The stator core of an eight-pole servo motor is a 400 mm stack, and this is its repeating sheet. Outside it sits an aluminium jacket with a 220.0 bore, which can be heated to 200 °C for assembly and runs at up to 110 °C. The stack must not turn or slip in it at 900 N m. Inside, the banded rotor is 142.6 in diameter and needs 0.7 of clearance all round. Its magnets each span 40 degrees and put about 1.0 T into the gap, alternating at 100 Hz. The winding needs 36 slots with at least 130 mm² each behind the closing wedge, and wires are fed in from the bore through an opening of about 3 mm. The sheets must line up by themselves when stacked. We build 1,500 motors a year, so count on more than a million sheets.

Alternating flux calls for thin insulated sheet, and at 100 Hz 0.5 mm M400-50A is a fair balance of loss and price. A million sheets a year pays for a stamping die.

The bore is 144. The teeth are 7.2 wide with parallel sides, so their flux stays even at about 1.75 T (1.0 x 12.6 / 7.2). The ring behind the slots is 16 deep and carries about 1.6 T. That leaves some 144 mm² in each slot behind the wedge. The slot mouth is 3 wide, with lips that hold the wedge.

The outside is 220.3. Heating the jacket to 200 °C opens it by about 0.9, so it drops over freely. At 110 °C about 0.07 of the interference is left to hold the stack. Two grooves, 6 wide and 2.15 deep, line the sheets up. They lie behind teeth, clear of the slots' corners.

The model, in CadQuery:

```python
"""Stator lamination 264."""

import math
import cadquery as cq

SLOTS = 36
BAND, AIR_GAP = 0.3, 0.7  # glass band and running clearance
STATOR_SHEET = 0.5
SLOT_MOUTH = 3
TOOTH_TIP = 1.5
WEDGE_SEAT = 2.5
SHRINK_FIT = 0.3  # stator in aluminium that is heated to 200 C; at 110 C, 0.12 is left in the 200 frame and 0.07 in the 264
INDEX_GROOVE, INDEX_ANGLES = (6, 2), (45, 225)  # they lie behind teeth, and line the laminations up

stator_d, tooth, yoke = 220, 7.2, 16
core_d, magnet_t = 132, 5
rotor_d = core_d + 2 * magnet_t
stator_bore = rotor_d + 2 * (BAND + AIR_GAP)


def slot_half_width(r):
    """The teeth have parallel sides."""
    return r * math.tan(math.pi / SLOTS) - tooth / 2 / math.cos(math.pi / SLOTS)


def make_slot():
    """One half-closed slot about +x, running out into the bore."""
    bore, floor = stator_bore / 2, stator_d / 2 - yoke
    side = [
        (bore - 3, SLOT_MOUTH / 2),
        (bore + TOOTH_TIP, SLOT_MOUTH / 2),
        (bore + WEDGE_SEAT, slot_half_width(bore + WEDGE_SEAT)),
        (floor, slot_half_width(floor)),
    ]
    return (
        cq.Workplane("XY")
        .polyline([(x, -y) for x, y in side] + side[::-1])
        .close()
        .extrude(STATOR_SHEET)
        .edges("|Z")
        .edges(">X")
        .fillet(2.5)
    )


def make_stator_lamination():
    slot = make_slot().val()
    floor, out = stator_d / 2 - INDEX_GROOVE[1], stator_d / 2 + 3
    return (
        cq.Workplane("XY")
        .circle((stator_d + SHRINK_FIT) / 2)
        .circle(stator_bore / 2)
        .extrude(STATOR_SHEET)
        .polarArray(0, 0, 360, SLOTS)
        .eachpoint(lambda loc: slot.moved(loc), combine="cut")
        .polarArray((floor + out) / 2, INDEX_ANGLES[0], 360, len(INDEX_ANGLES))
        .rect(out - floor, INDEX_GROOVE[0])
        .cutThruAll()
    )


stator_264 = make_stator_lamination()

result = stator_264
```
